Close the top of a drone's pod between the wing roots, from the nose cover back to the cowl at y 1,725 mm (y aft from the nose, z from the floor); 100 a year, outdoors, with petrol about. It sits on the hull's edge, a plane at z 516 + 0.087y, and continues the hull's sides, which are 176 mm from the middle at z 450 and lean in by 1.5 degrees; the crown is at z 725, 744 and 680 at y 1,090, 1,360 and 1,715, and the nose cover ends in an arc of 204 mm radius, 1,092 mm aft along the plane. Wing tubes of 40 and 20 mm (y 1,296, z 698; y 1,520, z 694), M5 bolts (y 1,350, z 695; y 1,570, z 691) and five leads (y 1,386, z 699, in a rubber grommet with an 18 mm neck) cross each side without loading this part, and hands must reach a 60 mm tank cap at y 1,420 and a bay behind y 1,538, under a lid held at x ±137, y 1,350 and x ±147, y 1,682.

This is a fairing with holes, since the ribs inside take the wing's load. I form it in one piece from ASA sheet of 1.2 mm. The skin has about 1.5 times the area of its plan, so the sheet draws down to about 0.8 mm, the thickness drawn. The sides already lean in by 1.5 degrees, which is the draft that lets it off its tool. Petrol softens and crazes bare ASA, and this skin lies right over the tank cap. Once the part is trimmed, both faces and all cut edges therefore get a petrol-proof two-pack polyurethane paint, with only the strips for glue masked.

The tube holes are 41 and 21 mm, so each tube has 0.5 mm all round and can't bear on the thin edge. An 18 mm hole passes the wing's leads, and 6 mm holes pass the root bolts.

One opening of 250 x 320 mm, with 20 mm corners, serves both tank cap and bay. It leaves a rim at each side for the lid's four screws, in 3.2 mm holes.

The front edge follows the nose cover's arc with a gap of 0.8 mm, so the cover lifts off without rubbing. The lower edge is trimmed to the hull's plane, less half a glue line. The rear edge is cut square to that plane, 1,731 mm along it, and so ends at y 1,723 at the crown. The slot ahead of the cowl is 1.7 mm there and 0.6 mm at the hull's edge, so the cowl still clears; an edge 3 mm further forward would leave a slot of 5 mm at the crown.

The model, in build123d:

```python
"""Deck. The pod's top between the wing roots."""

import math
from bisect import bisect
from functools import cache
from build123d import *

def tan(degrees):
    return math.tan(math.radians(degrees))


def sin(degrees):
    return math.sin(math.radians(degrees))


def cos(degrees):
    return math.cos(math.radians(degrees))


X, Y, Z = Vector(1, 0, 0), Vector(0, 1, 0), Vector(0, 0, 1)
POD_SKIN = 0.8  # ASA; both faces and all cut edges are painted against petrol
BUTT = 0.08  # half the glue line between the rims of two skins
WING_Z = 677
MAIN_TUBE, REAR_TUBE = (1296, WING_Z + 21), (1520, WING_Z + 17)  # y, z
MAIN_D = 40
WING_BOLTS = [(1248, WING_Z + 18), (1570, WING_Z + 14)]  # y, z: through each boom
ROOT_BOLTS = [(1350, WING_BOLTS[0][1]), WING_BOLTS[1]]  # through the pod's sides, under the deck's opening
CABLE_WAY, CABLE_WAY_D = (1386, WING_Z + 22), 18
REAR_D = 20
POD_ROWS = [
    (12, 9, 452, 474, 0.96, 0.46, 0.96, 0.5),
    (32, 42, 415, 513, 0.96, 0.45, 0.96, 0.52),
    (72, 78, 381, 561, 0.96, 0.42, 0.96, 0.55),
    (140, 120, 354, 619, 0.94, 0.39, 0.96, 0.58),
    (255, 161, 337, 680, 0.86, 0.35, 0.96, 0.59),
    (400, 182, 330, 716, 0.72, 0.31, 0.96, 0.56),
    (560, 187.5, 329, 727, 0.6, 0.27, 0.96, 0.52),
    (780, 184, 331, 723, 0.52, 0.24, 0.96, 0.45),
    (980, 178, 336, 720, 0.46, 0.22, 0.93, 0.34),
    (1090, 176, 339, 725, 0.44, 0.21, 0.7, 0.21),
    (1180, 176, 342, 734, 0.43, 0.2, 0.26, 0.075),
    (1290, 176, 345, 743, 0.42, 0.19, 0.04, 0.016),
    (1360, 176, 347, 744, 0.42, 0.19, 0.04, 0.016),
    (1480, 176, 351, 732, 0.42, 0.195, 0.04, 0.016),
    (1600, 176, 355, 707, 0.42, 0.21, 0.04, 0.016),
    (1715, 176, 360, 680, 0.42, 0.23, 0.04, 0.016),
    (1790, 176, 364, 677, 0.42, 0.235, 0.04, 0.016),
]
POD_LEAN, POD_WIDEST_Z, KEEL_RISE = 1.5, 450, 2  # draft of the sides and of the belly
SEAM_Z, SEAM_SLOPE = 516, 5  # the plane on which the nose cover lies; lengths "along" are measured in it
SEAM = Plane((0, 0, SEAM_Z), X, (0, -sin(SEAM_SLOPE), cos(SEAM_SLOPE)))
POD_END = 1731  # along; just clear of the cowl's front edge at y 1725
COVER_END, COVER_RADIUS, COVER_GAP = 1092, 204, 0.8  # the cover's rear edge, along; it meets the seam in a corner
TOP_SCREWS = ((137, 1350), (147, 1682))  # x, y
DECK_OPENING, DECK_OPENING_SIZE = 1512, (250, 320)  # along; over the filler and the parachute bay


def faired(rows, at, ease=lambda v: v):
    """The row at a station, on curves that pass through the given rows and never overshoot them."""
    marks = [ease(r[0]) for r in rows]
    k = min(max(bisect(marks, ease(at)) - 1, 0), len(rows) - 2)
    step = marks[k + 1] - marks[k]
    t = (ease(at) - marks[k]) / step

    def slope(i, c):
        rates = [(rows[j + 1][c] - rows[j][c]) / (marks[j + 1] - marks[j]) for j in (i - 1, i) if 0 <= j < len(rows) - 1]
        return 2 * rates[0] * rates[-1] / (rates[0] + rates[-1]) if rates[0] * rates[-1] > 0 else 0

    return [(1 + 2 * t) * (1 - t) ** 2 * rows[k][c] + t * t * (3 - 2 * t) * rows[k + 1][c] + t * (1 - t) * step * ((1 - t) * slope(k, c) - t * slope(k + 1, c)) for c in range(1, len(rows[0]))]


def inset(outline, at, wall, shift=0.0):
    """The points of outline(at) moved in by a wall measured square to the surface, for a section that lies shift further on."""
    points, before, after = outline(at), outline(at - 0.05), outline(at + 0.05)
    sides = [Vector(b[1] - a[1], a[0] - b[0]).normalized() for a, b in zip(points, points[1:])]
    out = []
    for k, (point, a, b) in enumerate(zip(points, before, after)):
        first, second = sides[max(k - 1, 0)], sides[min(k, len(sides) - 1)]
        mitre = (first + second) / (1 + first.dot(second))
        flare = (Vector(b) - Vector(a)).dot(mitre.normalized()) / 0.1
        moved = Vector(point) - mitre * (wall * math.hypot(1, flare) - shift * flare)
        out.append((moved.X, moved.Y))
    return out


def oval(half, bottom, top, low, high, lean=0, widest=0, keel=0, ridge=0):
    """Control points of half a section from keel to crown: belly, corner, flat side, corner, top."""
    def corner(start, apex, end):
        return [tuple(start)[:2], tuple(start + (apex - start) * 0.56)[:2], tuple(end + (apex - end) * 0.56)[:2], tuple(end)[:2]]

    foot, crown = Vector(0, bottom), Vector(0, top)
    chine, shoulder = (Vector(half - (z - widest) * tan(lean), z) for z in (bottom + half * tan(keel), top - half * tan(ridge)))
    side = shoulder - chine
    return [(0, bottom), *corner(chine + (foot - chine) * low[0], chine, chine + side * low[1]), *corner(shoulder - side * high[1], shoulder, shoulder + (crown - shoulder) * high[0]), (0, top)]


def oval_edges(points, place):
    """The edges of half a section; place turns (x, z) into a point."""
    p = [place(*point) for point in points]
    return [Edge.make_line(p[0], p[1]), Edge.make_bezier(*p[1:5]), Edge.make_line(p[4], p[5]), Edge.make_bezier(*p[5:9]), Edge.make_line(p[8], p[9])]


def oval_inset(outline, y, wall, shift=0.0):
    points = inset(outline, y, wall, shift)
    for end, beside in ((0, 1), (-1, -2)):
        (x0, z0), (x1, z1) = points[end], points[beside]
        points[end] = (0, z0 - x0 * (z1 - z0) / (x1 - x0))
    return points


def oval_loft(outline, stations, wall, nose):
    """A body along y, closed at its first station; with a wall, the room inside it."""
    wires = []
    for y in stations:
        shift = wall * max(1 - (y - stations[0]) / nose, 0) ** 2
        points = oval_inset(outline, y, wall, shift)
        halves = [oval_edges(points, lambda x, z: Vector(way * x, y + shift, z)) for way in (1, -1)]
        wires.append(Wire(halves[0] + [edge.reversed() for edge in halves[1][::-1]]))
    return Solid.make_loft(wires)


def pod_outline(y):
    half, bottom, top, *corners = faired(POD_ROWS, y, lambda v: math.sqrt(v - POD_ROWS[0][0] + 1))
    return oval(half, bottom, top, corners[:2], corners[2:], POD_LEAN, POD_WIDEST_Z, KEEL_RISE)


def seat(body, outside, way):
    """The face of a body where a line from outside meets it, as a plane that looks outward."""
    point, normal = body.find_intersection_points(Axis(outside, way))[0]
    return Plane(point, Y - normal * normal.Y, normal if normal.dot(way) < 0 else -normal)


@cache
def pod_body(wall=0.0):
    stations = [POD_ROWS[0][0] - 1 + (1 + 1.28 * k) ** 2 for k in range(14)] + [*range(375, 1000, 55), *range(1030, POD_ROWS[-1][0], 47)]
    return oval_loft(pod_outline, stations, wall, nose=60)


def laid_on(plane, part):
    """The same piece in the coordinates of the plane that its rim lies on."""
    with BuildPart() as local:
        add(plane.to_local_coords(part))
    return local.part


def cross_holes(places):
    """Drills along x: places are ((y, z), diameter)."""
    for (y, z), d in places:
        with Locations(Plane.YZ), Locations((y, z)):
            Cylinder(d / 2, 500, mode=Mode.SUBTRACT)


POD_TAIL = Plane(SEAM.from_local_coords((0, POD_END, 0)), X, SEAM.y_dir)
DECK_HOLES = [(MAIN_TUBE, MAIN_D + 1), (REAR_TUBE, REAR_D + 1), (CABLE_WAY, CABLE_WAY_D), *((bolt, 6) for bolt in ROOT_BOLTS)]
CLEAR = 3.2


@cache
def top_seats():
    return [seat(pod_body(), (side * x, y, 900), -Z) for x, y in TOP_SCREWS for side in (1, -1)]


def holes_at(seats, d):
    with Locations(*seats):
        Cylinder(d / 2, 12, mode=Mode.SUBTRACT)


def cover_plan(grow):
    """What the nose cover takes of the pod's top, seen square to the seam."""
    with BuildSketch(SEAM) as plan:
        with Locations((0, COVER_END - COVER_RADIUS)):
            Circle(COVER_RADIUS + grow)
            Rectangle(2 * (COVER_RADIUS + grow), COVER_END, align=(Align.CENTER, Align.MAX))
    return plan.sketch


def deck_opening():
    with BuildSketch(SEAM) as opening:
        with Locations((0, DECK_OPENING)):
            RectangleRounded(*DECK_OPENING_SIZE, 20)
    return opening.sketch


with BuildPart() as deck:
    add(pod_body())
    split(bisect_by=SEAM.offset(BUTT), keep=Keep.TOP)
    split(bisect_by=POD_TAIL, keep=Keep.BOTTOM)
    extrude(cover_plan(COVER_GAP / 2), amount=300, both=True, mode=Mode.SUBTRACT)
    add(pod_body(POD_SKIN), mode=Mode.SUBTRACT)
    extrude(deck_opening(), amount=300, mode=Mode.SUBTRACT)
    cross_holes(DECK_HOLES)
    holes_at(top_seats(), CLEAR)

result = laid_on(SEAM, deck.part)
```
